- Keeps a strapped 110 g battery from sliding on a quadcopter's deck. The battery presses with up to 7.6 N.
- Datum: craft's centre, x left, y rearward, mm.
- The deck is flat. Its edge is at x ±13.3 near the middle, and pointed ears reach x ±17.9 at y 14.
- Tabs of the side fairings surround these ears, 0.45 off their edges along x, and stand 1.4 above the deck.
- Two screw heads stand on the deck at (±9.1, 18.4), 3.5 across and 1.3 high. They must not touch the battery.
- Cable ties pass through deck slots of 11 x 2.8 at (±7, 34), long side along y.
- The deck has an open slot on its centreline, 3.6 wide, from y 4 to 37.
- A 15 mm strap wraps the deck at y 0.
- Free length between other fittings: y -23 to 49.
- Outdoors, 400 a year.

Grip and a level seat are all that is asked, so the pad is a flat piece of EPDM rubber, laser cut from adhesive-backed sheet and stuck to the deck.

The fairings' tabs set the thickness. They stand 1.4 mm high and the pad is 1.5 mm, so the battery rests on rubber and clears the tabs by 0.1 mm, and the 1.3 mm screw heads by 0.2 mm, before the rubber is squeezed. Holes of 4 mm go round the 3.5 mm heads.

The pad runs from about y = -11 to 44 mm. It stays flush with the deck's edge where the strap wraps round, then widens over the rear ears to support the battery further out. A gap of at least 4.2 mm down the middle keeps the rubber off the deck's open slot and divides the rear into two legs. Each leg has an 11 x 2.8 mm slot for a cable tie. The front end is a chevron.

The model, in build123d:

```python
"""Battery pad."""

from build123d import *

PAD_T = 1.5
MID_POST = (9.1, 18.4)  # under the round holes of the pad
DECK_HALF = 13.3
EAR_X, EAR_Y, EAR_HALF = 18.2, 14, 5.4  # the deck's pointed ears; the pad covers the rear two
EAR_ROOT = (13.7, 19)
TIE_SLOT_AT, TIE_SLOT_L, TIE_SLOT_W = (7, 34), 11, 2.8  # through pad and deck
PAD_OUTLINE = [
    (0, -11.3, 3), (DECK_HALF, -5.8, 1), (DECK_HALF, EAR_Y - EAR_HALF, 1), (EAR_X, EAR_Y, 0.8),
    (*EAR_ROOT, 1), (11.9, 38, 12), (13, 43.4, 0.7), (8, 44, 6), (2.9, 42.4, 2),
    (2.9, 27.5, 0.5), (2.1, 26, 0.5), (2.1, 3.8, 2), (6, -3, 0.7), (4.4, -4.2, 0.7), (0, 0.5, 0.5)]
PAD_HOLE_D, PAD_SLOT_CORNER = 4, 1


def both_sides(half):
    """A whole outline from its half on +x."""
    return [*half, *((-x, y, r) for x, y, r in reversed(half) if x)]


def pair(at):
    """A place on the left side, and its twin on the right."""
    return [at, (-at[0], at[1])]


def rounded(corners):
    """A face through corners (x, y, radius)."""
    with BuildSketch(mode=Mode.PRIVATE) as sketch:
        with BuildLine():
            Polyline([c[:2] for c in corners], close=True)
        make_face()
        for x, y, radius in corners:
            if radius:
                fillet(sketch.vertices().sort_by_distance((x, y, 0))[0], radius)
    face = sketch.face()
    return face if face.normal_at().Z > 0 else -face


with BuildPart() as pad:
    with BuildSketch():
        add(rounded(both_sides(PAD_OUTLINE)))
        with Locations(*pair(MID_POST)):
            Circle(PAD_HOLE_D / 2, mode=Mode.SUBTRACT)
        with Locations(*pair(TIE_SLOT_AT)):
            RectangleRounded(TIE_SLOT_W, TIE_SLOT_L, PAD_SLOT_CORNER, mode=Mode.SUBTRACT)
    extrude(amount=PAD_T)

result = pad.part
```
